- Closes the rod end of a 32 mm air cylinder and cushions its piston; 10 bar, 15 bar proof. Datum: centre of the mounting face, z inward.
- Mounting plate: 30 mm pilot hole, four M6 screws on a 32.5 mm square.
- Tube: 37 x 32 mm, ending at z 27; O-ring 29.5 x 1.5. The piston stops at z 32.
- Tie rods (M6) on the same square; nuts 9.6 mm wide seat at z 23.5 with 4.25 kN each.
- Rod: 12 mm. Bushing: 16.05 h7 from z -7 to 6.5, then a 17.6 mm flange to z 8. Rod seal, 16 x 4 mm, lies outboard.
- Cushion ring: 16 mm, tip reaching z 8.5; floating seal 21 x 4 mm.
- R 1/8 fitting, entering 7.4 mm from one side.
- Captive needle from that side: head 5.9 mm, thread M4 x 0.5, cone for a 2 mm seat.
- Room: 52 mm square; spanner flats end at z -19.
- 20,000 a year.

The cover is a pressure vessel, a bearing housing and a valve body in one, and 20,000 a year pays for a die. A380 is cast, then turned in one chucking so that spigot, pocket and bushing seat share an axis. Impregnation closes any pores the cutting opens.

The outside is 46 mm square. A recess from the mounting side leaves a rim, four corner bosses, diagonal ribs and a 4 mm back wall, so sections stay thin. Four cast pads form the pilot, 29.9 mm at the mounting face. The nose is 13 mm long, which leaves 6 mm to the spanner flats.

The bushing's seat is 16 H7 and runs on to a 1.5 mm lip that holds the rod seal. An 18 mm pocket clears the cushion ring by 1 mm all round. The cushion seal's groove is 4.6 mm wide, so the seal can float 0.6 mm and let air back in. Slots in the spigot's end spread that air over the piston. A staked lip of 5.4 mm keeps the needle in.

The model, in FreeCAD:

```python
"""Front cover. The rod seal goes straight down the bushing's seat, heel first; in service it is changed through the nose."""

import math

import FreeCAD as App
import Part
from FreeCAD import Vector

BORE = 32
EDGE = 0.3  # broken edges
LEAD = 0.5  # lead-in chamfers
MOUTH_ANGLE = 30  # a side, at the mouth of the nose
COVER_W, COVER_L, COVER_R = 46, 27, 3
TIE_PITCH = 32.5  # ISO 15552 mounting square, 4 x M6
DRAFT_OUT, DRAFT_IN = 1, 2
NOSE_D, NOSE_L = 24, 13
PILOT_D, PAD_W, PAD_L = 29.9, 9.5, 4.5  # four pads make the ISO 15552 pilot, 30 e11 at the mounting face
BOSS_D = 14
RIM_DROP = 1.5
RECESS_W = 40
RECESS_FLOOR = 23
RIB_W, RIB_DROP = 3, 2.5
CAST_FILLET, CAST_ROUND = 0.8, 0.5
EJECTOR_D, EJECTOR_DEPTH, EJECTOR_CIRCLE = 3, 0.2, 18
PORT_BOSS_D, NEEDLE_SHELF, PORT_BOSS_DRAFT = 15, 15, 5
PORT_PAD_W, PORT_PAD_FROM, PORT_PAD_TO = 24, 2.5, 25.5  # a flat on the drafted side, square to port and needle
CORING_X, CORING_Z, CORING_L, CORING_W = 4.5, 22.4, 9.5, 4  # blind pocket that keeps the metal behind the port thin
CORING_FLOOR_D, CORING_DRAFT = 24, 2.5
SPIGOT_D, SPIGOT_L = BORE - 0.1, 5
SPIGOT_END = COVER_L + SPIGOT_L
GROOVE_WALL = 1.5  # between a seal groove and the end face
GASKET_ROOT_D = 29.6
GASKET_GROOVE_W = 2
POCKET_D = 18
POCKET_MOUTH_D = 19
CUSHION_GROOVE_D, CUSHION_GROOVE_W = 22, 4.6  # the seal floats 0.6 along the axis
GROOVE_TOP = SPIGOT_END - GROOVE_WALL
VENT_W, VENT_DEPTH, VENT_DRAFT = 3, 0.5, 15
NOSE_BORE = 13.5
ROD_GROOVE_W = 4.5  # the rod seal's room in the bushing's seat, between the nose's lip and the bushing
ROD_GROOVE_Z = GROOVE_WALL - NOSE_L
BUSH_D = 16
BUSH_L = 15
BUSH_FLANGE_L = 1.5
BUSH_LEAD_L = 0.8  # of the cones on seat and bushing
BUSH_Z = ROD_GROOVE_Z + ROD_GROOVE_W
FRONT_POCKET_FLOOR = BUSH_Z + BUSH_L - BUSH_FLANGE_L
TIE_HOLE_D, NUT_BORE_D = 6.4, 10  # ISO 273 fine, for a wide seat under the nut
TIE_HOLE_LEAD = 0.8
PORT_D = 9.728
PORT_DRILL = 8.6
PORT_THREAD_L, PORT_TAP_LEAD = 7.5, 2.5  # a fitting enters 7.4 at most
PORT_TAP_DEPTH = PORT_THREAD_L + PORT_TAP_LEAD
PORT_X, PORT_Z = 4, 13
PORT_DEPTH, THROAT_D, THROAT_DEPTH = 11.5, 6.5, 19
NEEDLE_X, NEEDLE_Z = -6.5, 21
NEEDLE_BORE, NEEDLE_BORE_L = 6, 6.5
NEEDLE_M, NEEDLE_PITCH, NEEDLE_TAP_DEPTH = 4, 0.5, 13
SEAT_D, SEAT_DEPTH = 2, 14
BYPASS_D, BYPASS_Y = 1.5, 11
STAKE_D, STAKE_DEPTH, LIP_D, LIP_T = 8, 0.4, 5.4, 0.8  # staked lip that keeps the needle captive
SLEEVE_SUNK = 1.5
SLEEVE_L = 22
NUT_SEAT = SLEEVE_SUNK + SLEEVE_L


def slope(degrees):
    return math.tan(math.radians(degrees))


def turned(shape, degrees):
    """A copy turned round the rod's axis."""
    return shape.rotated(Vector(0, 0, 0), Vector(0, 0, 1), degrees)


def round_piece(points):
    """A round piece or hole on the z axis, from its closed outline (radius, height)."""
    outline = [Vector(r, 0, z) for r, z in points]
    section = Part.Face(Part.makePolygon(outline + outline[:1]))
    return section.revolve(Vector(0, 0, 0), Vector(0, 0, 1), 360)


def hub_r(z):
    return NOSE_D / 2 + (z + NOSE_L) * slope(DRAFT_IN)


def level(edges, z):
    """Those that lie flat at height z."""
    return [e for e in edges if abs(e.BoundBox.ZMin - z) < 0.01 and e.BoundBox.ZLength < 0.01]


def inside_corners(solid):
    """The sharp inside edges of a solid."""
    found = []
    for edge in solid.Edges:
        if edge.Degenerated:
            continue
        middle = edge.valueAt((edge.FirstParameter + edge.LastParameter) / 2)
        faces = solid.ancestorsOfType(edge, Part.Face)
        first, second = (f.normalAt(*f.Surface.parameter(middle)) for f in (faces[0], faces[-1]))
        # beside an inside edge there is metal, beside an outside edge there is air
        if first.cross(second).Length > 0.2 and solid.isInside(middle + (first - second) * 0.01, 1e-6, False):
            found.append(edge)
    return found


def on_rim(edge):
    """True for the outer edge of the rim, and its steps up to the corner bosses."""
    middle = edge.CenterOfMass
    top = max(v.Z for v in edge.Vertexes)
    return max(abs(middle.x), abs(middle.y)) > COVER_W / 2 - CAST_ROUND and 0.01 < top < RIM_DROP + 0.01


def drafted(length, width, start, end, angle):
    """A block from z = start to end that widens on the way by the draft angle."""
    x, y = length / 2, width / 2
    growth = (end - start) * slope(angle)
    block = Part.makeWedge(-x, start, -y, -y - growth, -x - growth, x, end, y, y + growth, x + growth)
    return block.rotated(Vector(0, 0, 0), Vector(1, 0, 0), 90)


def cover_hub():
    """The cone round the rod, with the four pilot pads."""
    front_r, back_r = (PILOT_D / 2 + z * slope(DRAFT_OUT) for z in (-PAD_L, COVER_L))
    pilot = turned(Part.makeCone(front_r, back_r, PAD_L + COVER_L, Vector(0, 0, -PAD_L)), 45)
    pads = pilot.common(drafted(PAD_W, COVER_W, -PAD_L, COVER_L, DRAFT_IN))
    pads = pads.makeFillet(CAST_FILLET, [e for e in pads.Edges if e.CenterOfMass.z < COVER_L - 1])
    hub = turned(Part.makeCone(hub_r(-NOSE_L), hub_r(COVER_L), NOSE_L + COVER_L, Vector(0, 0, -NOSE_L)), 45)
    for turn in (0, 90):
        hub = hub.fuse(turned(pads, turn))
    return hub.removeSplitter()


def port_boss():
    """The boss round the port and the shelf over the needle, between the two ribs of the port side."""
    lean = math.radians(PORT_BOSS_DRAFT)
    centre = Vector(PORT_X, 0, PORT_Z)
    across = Vector(math.cos(lean), 0, math.sin(lean)) * (PORT_BOSS_D / 2)
    down = Vector(math.sin(lean), 0, -math.cos(lean)) * (PORT_BOSS_D / 2)
    left, right = centre - across, centre + across
    left_top, right_top = (
        Vector(p.x - (NEEDLE_SHELF - p.z) * slope(PORT_BOSS_DRAFT), 0, NEEDLE_SHELF) for p in (left, right))
    arc = Part.Arc(left, centre + down, right).toShape()
    rest = Part.makePolygon([
        right, right_top, Vector(TIE_PITCH / 2, 0, NEEDLE_SHELF), Vector(TIE_PITCH / 2, 0, COVER_L),
        Vector(-TIE_PITCH / 2, 0, COVER_L), Vector(-TIE_PITCH / 2, 0, NEEDLE_SHELF), left_top, left])
    boss = Part.Face(Part.Wire([arc] + rest.Edges)).extrude(Vector(0, COVER_W / 2, 0))
    return boss.common(turned(Part.makeBox(COVER_W, COVER_W, COVER_L), 45))


def port_pad():
    return Part.makeBox(
        PORT_PAD_W, 1, PORT_PAD_TO - PORT_PAD_FROM, Vector(-PORT_PAD_W / 2, COVER_W / 2 - 1, PORT_PAD_FROM))


def rounded_square(side, radius, z):
    half = side / 2
    start = half - radius
    middle = start + radius * math.sqrt(0.5)
    edges = []
    for turn in (0, 90, 180, 270):
        spin = App.Rotation(Vector(0, 0, 1), turn)
        a, b, c, d = (
            spin.multVec(Vector(x, y, z))
            for x, y in ((half, start), (middle, middle), (start, half), (-start, half)))
        edges += [Part.Arc(a, b, c).toShape(), Part.LineSegment(c, d).toShape()]
    return Part.Wire(edges)


def cover_envelope():
    """The four drafted sides, widest at the tube."""
    shrunk = COVER_L * slope(DRAFT_OUT)
    front = rounded_square(COVER_W - 2 * shrunk, COVER_R - shrunk, 0)
    back = rounded_square(COVER_W, COVER_R, COVER_L)
    return Part.makeLoft([front, back], True, True)


def cover_body():
    """The cast outside of the front cover, from its nose to the face that the tube bears on."""
    body = Part.makeBox(2 * COVER_W, 2 * COVER_W, COVER_L - RIM_DROP, Vector(-COVER_W, -COVER_W, RIM_DROP))
    body = body.cut(drafted(RECESS_W, RECESS_W, RIM_DROP, RECESS_FLOOR, -DRAFT_IN))

    tie = Vector(TIE_PITCH / 2, TIE_PITCH / 2, 0)
    boss_back_r = BOSS_D / 2 + COVER_L * slope(DRAFT_IN)
    corner_boss = Part.makeCone(boss_back_r, BOSS_D / 2, COVER_L, tie + Vector(0, 0, COVER_L), Vector(0, 0, -1))
    corner_boss = corner_boss.rotated(tie, Vector(0, 0, 1), -135)  # its seam goes into the square corner
    corner_boss = corner_boss.fuse(Part.makeBox(BOSS_D, BOSS_D, COVER_L, tie)).removeSplitter()
    rib = drafted(TIE_PITCH * math.sqrt(2), RIB_W, RIB_DROP, COVER_L, DRAFT_IN)

    pieces = [turned(corner_boss, turn) for turn in (0, 90, 180, 270)]
    pieces += [turned(rib, turn) for turn in (45, -45)]
    pieces.append(port_boss())
    for piece in pieces:
        body = body.fuse(piece).removeSplitter()
    body = body.common(cover_envelope())
    body = body.fuse(cover_hub()).removeSplitter().Solids[0]

    body = body.makeFillet(CAST_FILLET, inside_corners(body))
    outside = [e for e in body.Edges if on_rim(e)] + level(body.Edges, 0) + level(body.Edges, -NOSE_L)
    body = body.makeFillet(CAST_ROUND, outside)
    return body.fuse(port_pad())


def front_body():
    body = cover_body()
    mark = Part.makeCone(
        EJECTOR_D / 2, EJECTOR_D / 2 - EJECTOR_DEPTH, EJECTOR_DEPTH, Vector(EJECTOR_CIRCLE / 2, 0, -NOSE_L))
    for turn in (45, 135, 225, 315):
        body = body.cut(turned(mark, turn))
    return body


def vent_slots():
    """A cross of slots in the spigot's end: air reaches the whole piston while this lies on its stop."""
    toward_bypass = math.degrees(math.atan2(BYPASS_Y, NEEDLE_X))
    slot = drafted(COVER_W, VENT_W, SPIGOT_END - VENT_DEPTH, SPIGOT_END + 2, VENT_DRAFT)
    return turned(slot, toward_bypass).fuse(turned(slot, toward_bypass + 90)).removeSplitter()


def slot_outline(length, width, z):
    r = width / 2
    c = length / 2 - r
    return Part.Wire([
        Part.Arc(Vector(c, -r, z), Vector(c + r, 0, z), Vector(c, r, z)).toShape(),
        Part.LineSegment(Vector(c, r, z), Vector(-c, r, z)).toShape(),
        Part.Arc(Vector(-c, r, z), Vector(-c - r, 0, z), Vector(-c, -r, z)).toShape(),
        Part.LineSegment(Vector(-c, -r, z), Vector(c, -r, z)).toShape()])


def port_coring():
    """A blind pocket in the port face, formed by the die's slide."""
    depth = COVER_W / 2
    shrunk = 2 * depth * slope(CORING_DRAFT)
    blade = Part.makeLoft([
        slot_outline(CORING_L, CORING_W, 0), slot_outline(CORING_L - shrunk, CORING_W - shrunk, depth)], True, True)
    blade.Placement = App.Placement(Vector(CORING_X, COVER_W / 2, CORING_Z), App.Rotation(Vector(1, 0, 0), 90))
    pocket = blade.cut(Part.makeCylinder(CORING_FLOOR_D / 2, COVER_L))
    floor = [e for e in pocket.Edges if math.hypot(e.CenterOfMass.x, e.CenterOfMass.y) < CORING_FLOOR_D / 2 + 0.1]
    return pocket.makeFillet(CAST_ROUND, floor)


def side_hole(x, z, steps):
    """A stepped hole in the port face, from its outline (radius, depth)."""
    hole = round_piece([(0, steps[0][1]), *steps, (0, steps[-1][1])])
    hole.Placement = App.Placement(Vector(x, COVER_W / 2, z), App.Rotation(Vector(1, 0, 0), 90))
    return hole


body = front_body()
inner_bore = [
    (POCKET_D / 2, FRONT_POCKET_FLOOR), (BUSH_D / 2 + EDGE, FRONT_POCKET_FLOOR), (BUSH_D / 2, FRONT_POCKET_FLOOR - BUSH_LEAD_L),
    (BUSH_D / 2, ROD_GROOVE_Z), (NOSE_BORE / 2 + EDGE, ROD_GROOVE_Z), (NOSE_BORE / 2, ROD_GROOVE_Z - EDGE),
    (NOSE_BORE / 2, EDGE / slope(MOUTH_ANGLE) - NOSE_L), (NOSE_BORE / 2 + EDGE, -NOSE_L)]

gasket_z, groove_z = GROOVE_TOP - GASKET_GROOVE_W, GROOVE_TOP - CUSHION_GROOVE_W
spigot = round_piece([
    (0, COVER_L), (SPIGOT_D / 2, COVER_L), (SPIGOT_D / 2, gasket_z), (GASKET_ROOT_D / 2, gasket_z),
    (GASKET_ROOT_D / 2, GROOVE_TOP), (SPIGOT_D / 2, GROOVE_TOP), (SPIGOT_D / 2, SPIGOT_END - EDGE),
    (SPIGOT_D / 2 - EDGE, SPIGOT_END), (0, SPIGOT_END)])
pocket = round_piece([
    (0, SPIGOT_END), (POCKET_MOUTH_D / 2 + EDGE, SPIGOT_END), (POCKET_MOUTH_D / 2, SPIGOT_END - EDGE),
    (POCKET_MOUTH_D / 2, GROOVE_TOP), (CUSHION_GROOVE_D / 2, GROOVE_TOP), (CUSHION_GROOVE_D / 2, groove_z),
    (POCKET_D / 2, groove_z), *inner_bore, (0, inner_bore[-1][1])])
port = side_hole(PORT_X, PORT_Z, [
    (PORT_D / 2 + LEAD, 0), (PORT_D / 2, LEAD), (PORT_D / 2, PORT_TAP_DEPTH), (PORT_DRILL / 2, PORT_TAP_DEPTH),
    (PORT_DRILL / 2, PORT_DEPTH), (THROAT_D / 2, PORT_DEPTH), (THROAT_D / 2, THROAT_DEPTH)])
tap_drill = NEEDLE_M - NEEDLE_PITCH
lip = [(STAKE_D / 2, 0), (STAKE_D / 2, STAKE_DEPTH), (LIP_D / 2, STAKE_DEPTH), (LIP_D / 2, STAKE_DEPTH + LIP_T), (NEEDLE_BORE / 2, STAKE_DEPTH + LIP_T)]
valve = side_hole(NEEDLE_X, NEEDLE_Z, [
    *lip, (NEEDLE_BORE / 2, NEEDLE_BORE_L), (NEEDLE_M / 2, NEEDLE_BORE_L),
    (NEEDLE_M / 2, NEEDLE_TAP_DEPTH), (tap_drill / 2, NEEDLE_TAP_DEPTH), (tap_drill / 2, SEAT_DEPTH),
    (SEAT_D / 2, SEAT_DEPTH), (SEAT_D / 2, THROAT_DEPTH)])
tie_hole = round_piece([
    (0, 0), (NUT_BORE_D / 2 + EDGE, 0), (NUT_BORE_D / 2, EDGE), (NUT_BORE_D / 2, NUT_SEAT), (TIE_HOLE_D / 2, NUT_SEAT),
    (TIE_HOLE_D / 2, COVER_L - TIE_HOLE_LEAD), (TIE_HOLE_D / 2 + TIE_HOLE_LEAD, COVER_L), (0, COVER_L)])
bypass = Part.makeCylinder(BYPASS_D / 2, SPIGOT_END - NEEDLE_Z, Vector(NEEDLE_X, BYPASS_Y, NEEDLE_Z))

cover = body.makeChamfer(EDGE, level(body.Edges, COVER_L))
cover = cover.fuse(spigot)
cover = cover.cut(pocket)
cover = cover.cut(vent_slots())
cover = cover.cut(port_coring())
for x in (-TIE_PITCH / 2, TIE_PITCH / 2):
    for y in (-TIE_PITCH / 2, TIE_PITCH / 2):
        cover = cover.cut(tie_hole.translated(Vector(x, y, 0)))
for hole in (port, valve, bypass):
    cover = cover.cut(hole)

result = cover
Part.show(result)
```
